This is the body of a very small servo. It hangs in a 22 x 12 mm cut-out and carries motor, gears and position sensor. Heights are from the tray face, x from the body's centre.
- Motor: 8.0 mm diameter, front face at -0.4, nose 3.4 x 0.7, axis x = -5.59.
- Gear pin: 1.0 mm, lower end at -2.2, x = -0.52.
- Output shaft: 1.4 mm, x = +5.0, side load up to 75 N.
- Gears: the pin's lowest gear rests at +0.5, the output's idler at +1.6; its wheel has a 2.3 mm hole, underside at +1.45.
- Sensor under x = +5.0: two hooks, 1.6 wide, outer faces at y = ±3.9, catching 1.2 above its top face.
- Upper case, with 0.8 mm walls, seats at 0, cover at -10.4; 1.2 mm screws pass at x ±9.3, y ±4.3.
- Circuit board: top face at -10.4.
- Lead grommet: 4.8 x 2.7 mm plus a bead round it, through the +x wall across the cover's seam.
- 20,000 a year.

Three shaft centres have to agree, so one deck carries all of them and one side of the mould forms their seats. Glass-filled nylon, injection moulded, is stiff enough with 0.8 mm walls and half a degree of draft.

The deck is 1.1 mm thick and stands 0.4 above the tray face as a spigot for the upper case. A blind socket holds the pin, with 0.8 mm of floor under it. The output seat is 1.45 mm in bore and 2.3 long, because a boss rises from the deck to carry the idler. The boss's 2.1 mm tip enters the idler wheel's hole and centres it until the shaft is in.

Ribs 3 mm deep steady the motor in an 8.04 mm pocket. Two slots take the sensor's hooks, and two legs stop the board. The wall at the lead is 1.3 mm thick, which leaves room for a groove round the grommet's bead.

The part in build123d (millimetres):

```python
"""Middle case. Heights count from the underside of the bottom cover, so the tray face lies at z = 13.0."""

from collections import namedtuple
from math import radians, tan
from build123d import *

case_length = 21.5
case_width = 11.5
corner_r = 0.5
seam_r = 0.1
seam_groove = 0.25
lower_seam, upper_seam = 2.6, 13.0
draft_angle = 0.5
taper_in = (upper_seam - lower_seam) * tan(radians(draft_angle))
upper_width = case_width - 2 * taper_in
wall, rear_wall, inside_r = 0.8, 1.3, 0.15
joint_play, seat_play, lead_in = 0.05, 0.04, 0.2
screw_x, screw_y = 9.3, 4.3
screw_clear_d = 1.3
boss_r = 1.5
screw_places = [(sx * screw_x, sy * screw_y) for sx in (-1, 1) for sy in (-1, 1)]
deck_top, deck_under, thrust_boss_d, thrust_boss = 13.4, 12.3, 2.4, 0.1
pilot_tip_d, pilot_length, pilot_depth = 2.1, 0.3, 0.15  # the taller boss enters the second wheel's hole, and centres it until the shaft is in
rib, rib_depth, cross_wall_x = 0.8, 3.0, -1.3
rest_y = 4.0
board_play = 0.15
Gear = namedtuple("Gear", "teeth shift face thinning topping", defaults=[0])
module = 0.3
motor_pinion, first_wheel = Gear(7, 0.6, 1.5, -0.05, 0.02), Gear(27, -0.6, 0.6, 0.12)
third_pinion, output_wheel = Gear(8, 0.5, 2.5, -0.02, 0.03), Gear(29, -0.5, 2.0, 0.07)
gear_gap = 0.35
bore_chamfer = 0.1
mesh_bias = 0.03  # each pair of shafts stands closer by this, as the load parts the gears by the play in their bores
first_z = deck_top + thrust_boss
second_z = first_z + first_wheel.face + gear_gap
pin_d = 1.0
pin_bottom = 10.8
output_x = 5.0
pin_x = output_x - module * (output_wheel.teeth + third_pinion.teeth) / 2 + mesh_bias
motor_x = pin_x - module * (first_wheel.teeth + motor_pinion.teeth) / 2 + mesh_bias
shaft_d = 1.4
shaft_seat_d = shaft_d + joint_play
motor_d = 8.0
motor_length = 10.0
motor_nose_d = 3.4
motor_play = 0.02
motor_z = lower_seam + motor_length
hook_width = 1.6
hook_y = 3.9
hook_slot = 1.0
lead_d = 1.2
lead_z = lower_seam + lead_d / 2
notch_width = 4.8
notch_height = 2.2
bead_width = 0.5
bead_height = 0.35
ABOVE = (Align.CENTER, Align.CENTER, Align.MIN)
BELOW = (Align.CENTER, Align.CENTER, Align.MAX)


def level(z):
    return Plane.XY.offset(z)


def downward(x, y, z):
    """For a hole that is sunk into an underside."""
    return Plane((x, y, z), z_dir=(0, 0, -1))


def top_edges(part):
    return part.faces().filter_by(Plane.XY).sort_by(Axis.Z)[-1].outer_wire().edges()


def bottom_edges(part):
    return part.faces().filter_by(Plane.XY).sort_by(Axis.Z)[0].outer_wire().edges()


def tapered(outline, start, end, angle=draft_angle):
    """The outline, drawn from one height to another with its sides leaning in."""
    solids = []
    for region in outline.faces():
        with BuildPart() as prism:
            with BuildSketch(level(start)):
                add(region)
            extrude(amount=end - start)
            sides = prism.faces().filter_by(lambda face: abs(face.normal_at().Z) < 0.5)
            draft(sides, Plane((0, 0, start), z_dir=(0, 0, end - start)), angle)
        solids += prism.solids()
    return solids


def turned(profile):
    """The solid that a profile of (diameter, height) sweeps about Z."""
    with BuildPart() as blank:
        with BuildSketch(Plane.XZ):
            with BuildLine():
                Polyline(*[(d / 2, z) for d, z in profile], close=True)
            make_face()
        revolve()
    return blank.part


def case_outline(length=case_length, width=case_width, r=corner_r):
    with BuildSketch() as outline:
        RectangleRounded(length, width, r)
    return outline.sketch


def round_ended_outline(inset=0.0):
    """The gear cover: square at the front, and round about the output at the rear."""
    front, half = inset - case_length / 2, upper_width / 2 - inset
    with BuildSketch() as outline:
        with BuildLine():
            Polyline((output_x, half), (front, half), (front, -half), (output_x, -half))
            ThreePointArc((output_x, -half), (output_x + half, 0), (output_x, half))
        make_face()
        fillet(outline.vertices().group_by(Axis.X)[0], corner_r)
    return outline.sketch


def corner_blocks(r, places=screw_places):
    """Corners that reach r inward from the screws, and outward past the walls."""
    side = 6
    with BuildSketch() as blocks:
        with Locations(*[(x + (side / 2 - r) * x / screw_x, y + (side / 2 - r) * y / screw_y) for x, y in places]):
            RectangleRounded(side, side, r)
    return blocks.sketch


def gear_room_outline(play=0.0):
    """The inside of the upper case at its seam, which the deck fills as a spigot."""
    with BuildSketch() as outline:
        add(round_ended_outline(wall + play))
        add(corner_blocks(boss_r + play, screw_places[:2]), mode=Mode.SUBTRACT)
    return outline.sketch


def lower_room(side_wall, end):
    """The inside of the middle case or the bottom cover, from their seam to the deck or the floor"""
    with BuildPart() as room:
        with BuildSketch(mode=Mode.PRIVATE) as outline:
            with Locations(((wall - rear_wall) / 2, 0)):
                Rectangle(case_length - wall - rear_wall, case_width - 2 * side_wall)
            add(corner_blocks(boss_r), mode=Mode.SUBTRACT)
        add(tapered(outline.sketch, lower_seam, end))
        seam, upright, far_end = room.edges().group_by(lambda edge: round(2 * (edge.center().Z - lower_seam) / (end - lower_seam)))
        fillet(far_end + upright.filter_by(lambda edge: edge.center().X < -screw_x - 0.1 or abs(edge.center().Y) > screw_y + 0.1), inside_r)
    return room.part


def wall_ribs(xs, inner_y):
    """Ribs that stand in from both long walls."""
    outer_y = case_width / 2 - wall / 2
    with BuildSketch() as ribs:
        with Locations(*[(x, side * (inner_y + outer_y) / 2) for x in xs for side in (-1, 1)]):
            Rectangle(rib, outer_y - inner_y)
    return ribs.sketch


def grommet_block(height):
    """As long as the rear wall is thick, with a bead round its middle; about the lead's axis at the wall's outer face."""
    with BuildPart() as block:
        with Locations((-rear_wall / 2, 0, 0)):
            Box(rear_wall, notch_width, height)
        with BuildSketch(Plane.YZ.offset(-rear_wall / 2)):
            RectangleRounded(notch_width + 2 * bead_height, height + 2 * bead_height, corner_r)
        extrude(amount=bead_width / 2, both=True)
    return block.part


def lead_notch():
    """The grooved window across the lower seam of the rear wall, whose two jaws squeeze the grommet onto the lead"""
    with BuildPart() as notch:
        with Locations((case_length / 2, 0, lead_z)):
            add(grommet_block(notch_height))
        with Locations((case_length / 2 - rear_wall, 0, lead_z)):
            Box(2 * lead_in, notch_width, notch_height)
    return notch.part


with BuildPart() as case:
    add(tapered(case_outline(), lower_seam, upper_seam))
    fillet(top_edges(case), seam_r)
    chamfer(bottom_edges(case), seam_groove)

    # The gear deck stands up as a spigot, with thrust bosses under the first and the second gear
    with BuildSketch(level(upper_seam)):
        add(gear_room_outline(joint_play))
    extrude(amount=deck_top - upper_seam)
    chamfer(top_edges(case), lead_in)
    pilot_top = second_z + pilot_depth
    with Locations((pin_x, 0, deck_top)):
        Cylinder(thrust_boss_d / 2, thrust_boss, align=ABOVE)
    with Locations((output_x, 0)):
        add(turned([(0, deck_top), (thrust_boss_d, deck_top), (thrust_boss_d, pilot_top - pilot_length),
                    (pilot_tip_d, pilot_top - pilot_length), (pilot_tip_d, pilot_top), (0, pilot_top)]))

    # Room below the deck
    add(lower_room(wall, deck_under), mode=Mode.SUBTRACT)
    add(lead_notch(), mode=Mode.SUBTRACT)

    # Ribs round the motor, a boss for the gear pin, and two legs that stop the board
    with BuildSketch(mode=Mode.PRIVATE) as ribs:
        with Locations((cross_wall_x, 0), (motor_x, 0)):
            Rectangle(rib, case_width - wall)
        with Locations((motor_x - motor_d / 2, 0)):
            Rectangle(rib, rib)
    add(tapered(ribs.sketch, deck_under, deck_under - rib_depth))
    add(tapered(wall_ribs([cross_wall_x], rest_y), deck_under, lower_seam + board_play))
    with Locations((pin_x, 0, deck_under)):
        Cylinder(pin_d / 2 + wall, deck_under - pin_bottom + wall, align=BELOW)

    # Seats of the motor, the gear pin, the output shaft and the potentiometer, and the screw holes
    mouth, seat, nose = deck_under - rib_depth, motor_d + seat_play, motor_nose_d + motor_play
    with Locations((motor_x, 0)):
        add(turned([(0, mouth), (seat + 2 * lead_in, mouth), (seat, mouth + 2 * lead_in), (seat, motor_z), (0, motor_z)]), mode=Mode.SUBTRACT)
    with Locations(downward(motor_x, 0, motor_z)):
        CounterSinkHole(nose / 2, nose / 2 + lead_in, 2 * wall, 90)
    with Locations((pin_x, 0, first_z)):
        CounterSinkHole(pin_d / 2, pin_d / 2 + lead_in / 2, first_z - pin_bottom, 60)
    with Locations((output_x, 0, pilot_top)):
        CounterSinkHole(shaft_seat_d / 2, shaft_seat_d / 2 + bore_chamfer, pilot_top - deck_under, 90)
    with BuildSketch(level(deck_under)):
        with Locations(*[(output_x, side * (hook_y + seat_play / 2 - hook_slot / 2)) for side in (-1, 1)]):
            Rectangle(hook_width + seat_play, hook_slot)
    extrude(amount=deck_top - deck_under, mode=Mode.SUBTRACT)
    with Locations(*[(x, y, lower_seam) for x, y in screw_places]):
        Cone(screw_clear_d / 2 + taper_in, screw_clear_d / 2, upper_seam - lower_seam, align=ABOVE, mode=Mode.SUBTRACT)

result = case.part
```
